A rover's depth camera looks over the arm on its deck from a single upright. One is needed a year. Heights count from the top of the foot that carries it.

- Foot: a 20 mm wide slotted bar. An M5 screw comes up through it on the upright's axis and stands 9.6 mm out.
- Corner brackets brace the foot on the left and right faces, with M5 screws at 23.
- A 20 mm wide head beam lies across the top, with its underside at 555. Its M5 screw reaches 11 mm down on the axis.
- One more bracket braces the beam on the rear face, with an M5 screw at 532.
- Load: the head weighs 0.4 kg. Its centre lies about 30 mm ahead of the upright's axis, and the camera 102 mm ahead. At 2 g it pushes sideways with 8 N.
- The picture should stay steady: at most 2 mm of sway under that load.
- Outdoors. Cameras are moved between seasons.

Sway decides here, not strength. Slotted 20 × 20 profile in aluminium 6063-T6 has a second moment of area of about 6,750 mm⁴. Under 8 N at the top, the upright itself bends 8 × 555³ / (3 × 70,000 × 6,750) = 1.0 mm. The push also acts 30 mm ahead of the axis and twists the upright. The open section has a torsion constant of only about 700 mm⁴, so it turns 8 × 30 × 555 / (26,000 × 700) = 0.007 rad, and the camera, 102 mm ahead, moves another 0.7 mm. That leaves about 0.3 mm of the 2 mm for give in the joints, which is too little to count on. Before the camera is relied on, the head must be pushed sideways with 8 N and the sway measured at the camera. If it is over 2 mm, a 20 × 20 × 2 square tube must take the bar's place: it hardly twists. It has no slots, so further cameras must then be held by clamps round the tube, which can still be moved between seasons without drilling. The stress at the foot is about 7 MPa.

Its slots take the bracket screws on three faces without a drilled hole, and further cameras can go on at any height.

The bar is sawn to 555 mm. Both ends have the core tapped M5, 14 mm deep, which is more than either screw reaches. A plain square tube would bend no more and twist far less, for less mass, but it would need plugs for the end screws and a hole for every bracket.

The model, in FreeCAD:

```python
"""Main mast."""

import FreeCAD as App
import Part
from FreeCAD import Vector

RAIL = 20
RAIL_R = 1.5
SLOT_W, SLOT_LIP, SLOT_ROOM, SLOT_SIDE, SLOT_DEPTH, SLOT_FLOOR = 6.2, 1.5, 12, 2.9, 6.1, 5.6
CORE_D = 4.2
CORE_THREAD = 14
TOP_Z = 480
COLLAR_H = 40
GASKET_GAP = 3.5
DECK_T, DECK_Z = 1.5, TOP_Z + COLLAR_H + GASKET_GAP
MAST_TOP = 1100
MAST_FROM = DECK_Z + DECK_T + RAIL
X, Y, Z = Vector(1, 0, 0), Vector(0, 1, 0), Vector(0, 0, 1)


def rail(length):
    """One 20 mm cell."""
    half = [(0, SLOT_W), (SLOT_LIP, SLOT_W), (SLOT_LIP, SLOT_ROOM), (SLOT_SIDE, SLOT_ROOM), (SLOT_DEPTH, SLOT_FLOOR)]
    points = [Vector(RAIL / 2 - depth, w / 2, 0) for depth, w in half]
    points += [Vector(RAIL / 2 - depth, -w / 2, 0) for depth, w in half[::-1]]
    slot = Part.Face(Part.makePolygon(points + points[:1])).extrude(Z * length)

    body = Part.makeBox(RAIL, RAIL, length, Vector(-RAIL / 2, -RAIL / 2, 0))
    body = body.makeFillet(RAIL_R, [e for e in body.Edges if e.BoundBox.ZLength > length / 2])
    core = Part.makeCylinder(CORE_D / 2, length)
    slots = [slot.rotated(Vector(0, 0, 0), Z, angle) for angle in (0, 90, 180, 270)]
    return body.cut([core] + slots)


def rail_ends(length):
    """The tapped cores of a rail: their mouths and the way in."""
    return [(Vector(0, 0, end * length), Z * (1 - 2 * end)) for end in (0, 1)]


length = MAST_TOP - MAST_FROM
part = rail(length)
for mouth, way in rail_ends(length):
    part = part.cut(Part.makeCylinder(5 / 2, CORE_THREAD, mouth, way))

result = part.removeSplitter()
Part.show(result)
```
